A film cover over five rovers needs a light skeleton that swings it open and holds two bars against the rovers. Datum: pivot axis, with x across the module; u and v as seen with the cover shut.

- Studs of 8.75 mm at both ends. The cheeks run between x = ±70.2 and ±71.7.
- The cover's skin is bonded on at v 76, near u −70.
- Bar ends, 3 × 4 mm, at (7.0, 43.1) and (−46.7, 66.9). The rovers, centred at (−28.5, 35.5), push them outward with 33 N and 25 N a side.
- Fixed stop, 3.8 mm in diameter, at radius 10.6, angle 225°: it ends the travel shut and at 110° open, clockwise.
- Lock pin, 3 mm, at radius 10.6, angle 120°: it holds the frame open from 103°, with 3 N m a side, or 6 N m in an empty throw.
- Opening spring's 1.2 mm leg at (6, 3). Two thin cords tie to each side, far from the pivot.
- The rim of a fixed film blanket runs across the module behind the pivot, at about (23, 9). The frame must swing past it.
- Two a year.

Both sides and the link between them can be one strip, so I laser cut 1 mm 7075-T6 sheet and fold up the two cheeks. The inside radius is 4 mm, since this temper cracks in tight bends.

The web is 13 mm wide with five lightening slots, and the skin is bonded to its outside. Each cheek is cranked: 13 mm wide from the pivot to a knee 28 mm out, then 9 mm. If the full 3 N m reached the 9 mm part, the stress would be 3,000/13.5 = 222 MPa, and 444 MPa in an empty throw.

Round the 9 mm eye, a quadrant of 12.4 mm radius has one edge that meets the stop when shut and the lock pin when open. A separate horn meets the stop at 110°.

The bars sit in hooks with 3.2 mm notches that open toward the rovers, so the load presses them home. Small holes take the spring's leg and the cords.

The model, in build123d:

```python
"""Frame of the film cover, shut. The origin is on the pivot axis; y is u and z is v. The cover's skin is bonded to the web. The cheeks are cranked to swing past the blanket's rim."""

import math
from build123d import *

SIDES = (1, -1)  # the bars at (7.0, 43.1) and (-46.7, 66.9)
BUCKET_X = 69.2
GUIDE_PLAY = 0.2
PIVOT_Y, PIVOT_Z = 140, 56.5
SHROUD_SWING = 110
APRON_ANGLE, APRON_OFF = 32, 76
FRAME_T, FRAME_R, FRAME_Y0, FRAME_Y1 = 1, 4, -77, -64
CHEEK_ANGLE, CHEEK_ROOT_W, CHEEK_W, CHEEK_KNEE, CHEEK_TIP, EYE_R, HORN_R = 154, 13, 9, 28, (-59, 65), 8.5, 11.4
CHEEK_TIES, CHEEK_TIE_D, CHEEK_SPOKE_W, HOOK_R, QUADRANT_R = (52, 57), 1.5, 4, 4.5, 12.4
KEEPER_T = 3
KEEPER_W = 4
KEEPER_END = 34.3
KEEPER_ANGLES = {1: 44, -1: 152}
STOP_HEAD_D = 3.8
STOP_ANGLE = 225
PIVOT_D = 9
CHEEK_GAP = 1.2
FRAME_X = BUCKET_X + CHEEK_GAP + FRAME_T
OPENER_R = 6
OPENER_BEND = 3
OPENER_HOLE = 1.4
ROVER_Y = 97
ROVER_Z = 71.5


def polar(r, angle):
    return r * math.cos(math.radians(angle)), r * math.sin(math.radians(angle))


def spot(frame, *at):
    """A point given from a location, in the cheek's plane."""
    return (frame * Pos(*at)).position


def outline(points, radius=0):
    """A face through corner points, all rounded alike."""
    face = Face(Wire.make_polygon([Vector(p) for p in points]))
    face = face.fillet_2d(radius, face.vertices()) if radius else face
    return face if face.normal_at().Z > 0 else -face


def bent_section(line, t, r):
    """The section of sheet that lies t thick to the left of a line of points, with inner bend radius r."""
    line = [Vector(p) for p in line]
    ways = [(b - a).normalized() for a, b in zip(line, line[1:])]
    normals = [Vector(-w.Y, w.X) for w in (ways[0], *ways, ways[-1])]
    other = [p + (m + n) * (t / (1 + m.dot(n))) for p, m, n in zip(line, normals, normals[1:])]
    face = outline(line + other[::-1])
    for k in range(1, len(line) - 1):
        inner, outer = (other[k], line[k]) if ways[k - 1].cross(ways[k]).Z > 0 else (line[k], other[k])
        for corner, radius in ((inner, r), (outer, r + t)):
            face = face.fillet_2d(radius, [face.vertices().sort_by_distance(corner)[0]])
    return face


KNEE = Vector(polar(CHEEK_KNEE, CHEEK_ANGLE))
CHEEK_EYELETS = [KNEE + (Vector(CHEEK_TIP) - KNEE).normalized() * s for s in CHEEK_TIES]  # for the two cords


def keeper_seat(side):
    """In a cheek's plane: the middle of the rovers, with x toward a keeper."""
    return Rot(0, 0, -APRON_ANGLE) * Pos(ROVER_Y - PIVOT_Y, ROVER_Z - PIVOT_Z) * Rot(0, 0, KEEPER_ANGLES[side])


root = APRON_OFF - FRAME_T - FRAME_R - 0.6
channel = [(FRAME_X, root), (FRAME_X, APRON_OFF), (-FRAME_X, APRON_OFF), (-FRAME_X, root)]
tip, tenon = Vector(CHEEK_TIP), KEEPER_END + KEEPER_W / 2
neck = [(FRAME_Y0, root), (FRAME_Y0, root - 2), (FRAME_Y1 - 5, root - 2), tip + (0, -5.5), tip + (6, 0), (FRAME_Y1 + 9, root)]
notch, opened = KEEPER_T + GUIDE_PLAY, STOP_ANGLE + SHROUD_SWING
beside = -(notch + CHEEK_SPOKE_W) / 2
bars = [(Vector(), KNEE, CHEEK_ROOT_W), (KNEE, tip, CHEEK_W), (spot(keeper_seat(1), -8, beside), spot(keeper_seat(1), tenon - 1, beside), CHEEK_SPOKE_W),
        (spot(keeper_seat(-1), tenon + 1, 14), spot(keeper_seat(-1), tenon + 1, 0), CHEEK_SPOKE_W)]
with BuildPart() as frame:
    extrude(Plane.XZ.offset(-FRAME_Y1) * bent_section(channel, FRAME_T, FRAME_R), amount=FRAME_Y1 - FRAME_Y0, dir=(0, -1, 0))
    with BuildSketch(Plane.XY.offset(APRON_OFF)):
        with Locations((0, (FRAME_Y0 + FRAME_Y1) / 2)):
            with GridLocations(26, 0, 5, 1):
                SlotOverall(22, 6)
    extrude(amount=-FRAME_T, mode=Mode.SUBTRACT)
    with BuildSketch(Plane.YZ.offset(FRAME_X - FRAME_T), Plane.YZ.offset(-FRAME_X)):  # cheeks
        with Locations(Rot(0, 0, STOP_ANGLE) * Pos(0, -STOP_HEAD_D / 2)):  # quadrant: its edge meets the stop when shut, and the lock when open
            Rectangle(QUADRANT_R, QUADRANT_R, align=(Align.MIN, Align.MAX))
        Circle(QUADRANT_R, mode=Mode.INTERSECT)
        Circle(EYE_R)
        for a, b, width in bars:
            SlotCenterPoint((a + b) / 2, b, width)
        add(outline(neck))
        add(Rot(0, 0, opened) * outline([(0, STOP_HEAD_D / 2), (HORN_R, STOP_HEAD_D / 2), (HORN_R - 1, 5), (0, EYE_R - 1)]))  # meets the stop when open
        for side in SIDES:  # hooks: the rovers press the keepers home
            with Locations(keeper_seat(side) * Pos(tenon, 0)):
                Circle(HOOK_R)
                with Locations((-KEEPER_W / 2, 0)):
                    Rectangle(2 * KEEPER_W, notch, mode=Mode.SUBTRACT)
        Circle(PIVOT_D / 2, mode=Mode.SUBTRACT)
        with Locations((OPENER_R, OPENER_BEND)):
            Circle(OPENER_HOLE / 2, mode=Mode.SUBTRACT)
        with Locations(*CHEEK_EYELETS):
            Circle(CHEEK_TIE_D / 2, mode=Mode.SUBTRACT)
    extrude(amount=FRAME_T)

result = frame.part
```
